- Purpose: holds the power and signal sockets of a robot arm on the side of its round pedestal.
- Datum: pedestal axis, with x outward through the middle of the panel and z up from the pedestal's underside.
- Pedestal: 92 mm outside diameter, 4 mm wall, M3 threads at y = 0, z = 17 and 39. Its openings are 25 mm at y = −17 and 20 mm at y = +17, both at z = 28.
- Sockets, put in from behind: threads M20 (y = −17) and M16 (y = +17), flanges 24 and 19 mm across and 2.5 mm thick. The threads stand 13 and 11.5 mm ahead of the flange. Each takes a 2 mm nut, 23 and 18 mm across flats; the power socket also takes a 1.2 mm cap strap. The plugs' rings screw onto what is left.
- Room: the pedestal's foot ends at z = 9. A foot screw at x = 55 is driven from above through a 9.5 mm counterbore, so stay inside x = 50.
- Use: plugs are screwed on by hand; indoors. 800 a year.

Flat nuts have to seat on a round pedestal, so the panel is flat in front and hollowed to a 46 mm radius behind. It is milled from 6061-T6.

The front lies at x = 49. That leaves 3 mm of metal at the middle, enough to sink the M3 heads, and stays 1.25 mm clear of the foot screw's counterbore.

Behind each socket a round pocket, 1 mm wider than the flange, thins the panel to 2.5 mm and gives the flange a flat seat. After panel, nut and strap, 13 − 2.5 − 2 − 1.2 = 7.3 mm of the power thread is left for its plug.

The outline is 64 × 32 mm with 6 mm corners. It covers both openings and ends 3 mm above the foot. The two screws sit one above the other between the sockets, where neither nut covers them.

The part in FreeCAD (millimetres):

```python
"""Socket panel."""

import FreeCAD as App
import Part
from FreeCAD import Vector

SHOULDER_HEIGHT = 267
LARGE = {"d": 92, "band": 36}
J1_FACE = -112
COLUMN_H = SHOULDER_HEIGHT + J1_FACE - LARGE["band"]
PANEL_X, PANEL_W, PANEL_H = 49, 64, 32
SOCKET_Y, SOCKET_Z = 17, 28
PANEL_T = 2.5
PANEL_SCREWS = (17, 39)
POWER = {"thread": 20, "flange": 24, "y": -SOCKET_Y}
SIGNAL = {"thread": 16, "flange": 19, "y": SOCKET_Y}
CLEARANCE = {2: 2.4, 2.5: 2.9, 3: 3.4, 4: 4.5, 5: 5.5, 6: 6.6}
DEPTH = 14
X_AXIS = Vector(1, 0, 0)


def hole_tool(x, z, d, depth, sink):
    """Countersunk hole that goes down along -x from (x, 0, z)."""
    profile = Part.makePolygon([
        Vector(x, 0, z),
        Vector(x, 0, z + sink / 2),
        Vector(x - (sink - d) / 2, 0, z + d / 2),
        Vector(x - depth, 0, z + d / 2),
        Vector(x - depth, 0, z),
        Vector(x, 0, z),
    ])
    return Part.Face(profile).revolve(Vector(x, 0, z), X_AXIS, 360)


def socket_rooms(extra):
    """Sketch of the room round each socket's flange."""
    rooms = []
    for socket in (POWER, SIGNAL):
        circle = Part.makeCircle((socket["flange"] + extra) / 2, Vector(0, socket["y"], SOCKET_Z), X_AXIS)
        rooms.append(Part.Face(Part.Wire(circle)))
    return Part.makeCompound(rooms)


def socket_panel_holes():
    return [hole_tool(PANEL_X, z, CLEARANCE[3], 3.2, sink=7) for z in PANEL_SCREWS]


panel = Part.makeBox(DEPTH, PANEL_W, PANEL_H, Vector(PANEL_X - DEPTH, -PANEL_W / 2, SOCKET_Z - PANEL_H / 2))
panel = panel.makeFillet(6, [e for e in panel.Edges if e.BoundBox.XLength > DEPTH / 2])
for socket in (POWER, SIGNAL):
    panel = panel.cut(Part.makeCylinder(socket["thread"] / 2 + 0.1, DEPTH,
                                        Vector(PANEL_X - DEPTH, socket["y"], SOCKET_Z), X_AXIS))
panel = panel.cut(Part.makeCylinder(LARGE["d"] / 2, COLUMN_H))
for room in socket_rooms(1).Faces:
    panel = panel.cut(room.extrude(Vector(PANEL_X - PANEL_T, 0, 0)))
for hole in socket_panel_holes():
    panel = panel.cut(hole)

result = panel
Part.show(result)
```
